Design the plate that closes the back of a robot's base and carries its connections. Jets of water reach it. 300 a year.

All positions are from the centre of the base's window, which is 246 wide and 92 high, with corners of radius 14, in a machined face of 290 × 132. M5 threads stand at ±44 and ±132 across, ±55 up. A flat seal goes between.

It carries:
- two upright cable inlets: cut-out 35 × 82, M4 on 32 × 103, flange 43 × 113 and 4 thick on a 1.2 gasket, held by M4 × 10 screws; their locking levers are 57 wide;
- inside, a circuit board of 84 × 46, with M3 standoffs on 74 × 36 that press into Ø4.2 holes;
- a removable battery lid of 60 × 100 over an opening of 38 × 82, with M4 on 48 × 88;
- an M6 earth stud.

Plugging in must not flex it noticeably.

Everything has to share one row, so I lay it out across the plate first. The inlets go at −88 and 0, which leaves 31 mm between their levers for fingers and for the M5 heads at −44. The earth stud sits at −44 too, at mid-height. The board stands upright at +44, 3.5 mm clear of the inlet's cut-out, and the battery opening is at +96.

The plate is 286 × 128, so the seal has a land 20 mm wide at the sides and 18 at top and bottom.

I make it of 5 mm S235. The inlets' screws lie over the seal, so they must not come through: 10 − 5.2 = 4.8 mm enters the plate and stops 0.2 short. The same thickness gives the M6 earth thread five turns.

Seven holes run through the plate inside the seal, straight into the base: the earth thread, the four standoff holes and the lid's two threads nearer the middle. Left dry, they would let the jets in. So I press the standoffs in with retaining compound, and close their bores by setting the board's screws in medium threadlocker. The lid's screws are set in it too, afresh each time it comes off. The earth screw has a rubber sealing washer, 6 × 11 × 1.5, under its head; as rubber doesn't conduct, a nut clamps the earth leads to the plate's inner face.

Laser cutting makes all the openings in one pass. Threads and standoff holes follow in a jig. The powder coat is masked there and at the earth stud, which needs bare metal.

The part in build123d (millimetres):

```python
"""Connector plate. The origin is at the window's centre, on the plate's outer face; z looks into the base. Seen from inside, x runs to the right and y up."""

from typing import NamedTuple
from build123d import *

XP = (1, 0, 0)
YP = (0, 1, 0)
ZP = (0, 0, 1)
UP = (Align.CENTER, Align.CENTER, Align.MIN)
DOWN = (Align.CENTER, Align.CENTER, Align.MAX)
STOCK = 3  # on cast faces that are machined
LEAD_IN = 0.6  # chamfer at seats and spigots
PITCH = {3: 0.5, 4: 0.7, 5: 0.8, 6: 1, 8: 1.25, 10: 1.5, 12: 1.75, 14: 2, 16: 1.5, 20: 1.5, 25: 1.5}
TAP_DRILL = {3: 2.5, 4: 3.3, 5: 4.2, 6: 5, 8: 6.8, 10: 8.5, 12: 10.2, 16: 14.5, 20: 18.5}
CLEAR = {3: 3.4, 4: 4.5, 5: 5.5, 6: 6.6, 8: 9, 10: 11, 12: 13.5, 14: 15.5}


class Cut(NamedTuple):
    """A machined feature. A face or spigot is cleared from depth above its points; all else goes in by depth."""

    name: str
    kind: str  # face, spigot, edge, pocket, slot (an arc through its three points), seat, bore, sink, drill, ream, tap
    way: tuple  # toward the tool
    at: list
    size: object  # a diameter, (long, wide, corner radius), or a spigot's (diameter, diameter cleared)
    depth: float = 2 * STOCK
    cored: float = 0  # diameter that is open before the cut


def facing(point, way):
    """The plane at a point that looks along way; its x is the piece's x, or y if it looks along x."""
    return Plane(origin=point, x_dir=YP if abs(way[0]) > 0.5 else XP, z_dir=way)


def shifted(points, way, by):
    return [tuple(Vector(p) + Vector(way) * by) for p in points]


def drilled_depth(cut):
    """A tapped hole is drilled three pitches past its thread."""
    return cut.depth + 3 * PITCH[cut.size]


def machine(cuts):
    """Takes the features out of the part that is being built."""
    for cut in cuts:
        if cut.kind == "slot":
            add(arc_slot(cut), mode=Mode.SUBTRACT)
            continue
        with Locations(*[facing(p, cut.way).location for p in cut.at]):
            align = UP if cut.kind == "face" else DOWN
            if cut.kind == "spigot":
                r, far, high = cut.size[0] / 2, cut.size[1] / 2, cut.depth
                add(turned([(r, 0), (far, 0), (far, high + STOCK), (r - LEAD_IN, high + STOCK), (r - LEAD_IN, high), (r, high - LEAD_IN)]), mode=Mode.SUBTRACT)
            elif isinstance(cut.size, tuple):
                add(slab(*cut.size, cut.depth if cut.kind == "face" else -cut.depth), mode=Mode.SUBTRACT)
            elif cut.kind == "seat":
                r = cut.size / 2
                add(turned([(0, 0), (r + LEAD_IN, 0), (r, -LEAD_IN), (r, -cut.depth), (0, -cut.depth)]), mode=Mode.SUBTRACT)
            elif cut.kind == "tap":
                r, core, floor = cut.size / 2, TAP_DRILL[cut.size] / 2, -drilled_depth(cut)
                add(turned([(0, 0), (r, 0), (r, -cut.depth), (core, -cut.depth), (core, floor), (0, floor)]), mode=Mode.SUBTRACT)
            else:
                Cylinder(cut.size / 2, cut.depth, align=align, mode=Mode.SUBTRACT)


def arc_slot(cut):
    mouth = facing(cut.at[1], cut.way)
    with BuildPart(mode=Mode.PRIVATE) as solid:
        with BuildSketch(mouth):
            SlotArc(Edge.make_three_point_arc(*[mouth.to_local_coords(Vector(p)) for p in cut.at]), cut.size)
        extrude(amount=cut.depth, dir=-mouth.z_dir)
    return solid.part


def turned(profile, corners=(), at=Plane.XY):
    """A solid of revolution about z through (radius, z) points; corners lists (point, radius) to round."""
    with BuildPart(mode=Mode.PRIVATE) as solid:
        with BuildSketch(Plane.XZ) as half:
            with BuildLine():
                Polyline(*profile, close=True)
            make_face()
            for point, radius in corners:
                fillet(half.vertices().sort_by_distance(point)[0], radius)
        revolve(axis=Axis.Z)
    return at.location * solid.part


def slab(long, wide, corner, high, taper=0, at=Plane.XY):
    """A block with round corners that stands on a plane, or hangs under it."""
    with BuildPart(mode=Mode.PRIVATE) as solid:
        with BuildSketch(at):
            RectangleRounded(long, wide, corner)
        extrude(amount=high, taper=taper)
    return solid.part


PANEL = (286, 128, 8)
PANEL_THICK = 5
PANEL_SPOTS = [(y, z) for z in (-55, 55) for y in (-132, -44, 44, 132)]
INLETS, INLET_CUT_OUT, INLET_PITCH = [(-88, 0), (0, 0)], (35, 82, 3), (32, 103)  # two size 16 heavy-duty housings, upright, with 31 between their levers
INLET_SPOTS = [(x + sx * INLET_PITCH[0] / 2, y + sy * INLET_PITCH[1] / 2) for x, y in INLETS for sx in (-1, 1) for sy in (-1, 1)]
BOARD_AT = (44, 0)
BOARD_PITCH = (74, 36)
BOARD_SPOTS = [(sx * BOARD_PITCH[0] / 2, sy * BOARD_PITCH[1] / 2) for sx in (-1, 1) for sy in (-1, 1)]
STANDOFF_SPOTS, EARTH_AT = [(BOARD_AT[0] - y, BOARD_AT[1] + x) for x, y in BOARD_SPOTS], (-44, 0)
LID_AT = (96, 0)
LID_WINDOW = (38, 82, 4)
LID_PITCH = (48, 88)
LID_SPOTS = [(sx * LID_PITCH[0] / 2, sy * LID_PITCH[1] / 2) for sx in (-1, 1) for sy in (-1, 1)]
LID_SCREWS = [(LID_AT[0] + x, LID_AT[1] + y, 0) for x, y in LID_SPOTS]
# Holes inside the seal are closed at assembly: board and lid screws in threadlocker, standoffs in retaining compound, a sealing washer under the earth screw's head
PANEL_CUTS = [
    Cut("inlet threads", "tap", ZP, [(*p, PANEL_THICK) for p in INLET_SPOTS], 4, PANEL_THICK + 2),
    Cut("lid threads", "tap", ZP, shifted(LID_SCREWS, ZP, PANEL_THICK), 4, PANEL_THICK + 2),
    Cut("earth thread", "tap", ZP, [(*EARTH_AT, PANEL_THICK)], 6, PANEL_THICK + 2),
    Cut("standoff holes", "ream", ZP, [(*p, PANEL_THICK) for p in STANDOFF_SPOTS], 4.2, PANEL_THICK),
]

with BuildPart() as plate:
    with BuildSketch():
        RectangleRounded(*PANEL)
        with Locations(*INLETS):
            RectangleRounded(*INLET_CUT_OUT, mode=Mode.SUBTRACT)
        with Locations(LID_AT):
            RectangleRounded(*LID_WINDOW, mode=Mode.SUBTRACT)
        with Locations(*PANEL_SPOTS):
            Circle(CLEAR[5] / 2, mode=Mode.SUBTRACT)
    extrude(amount=PANEL_THICK)
    machine(PANEL_CUTS)

result = plate.part
```
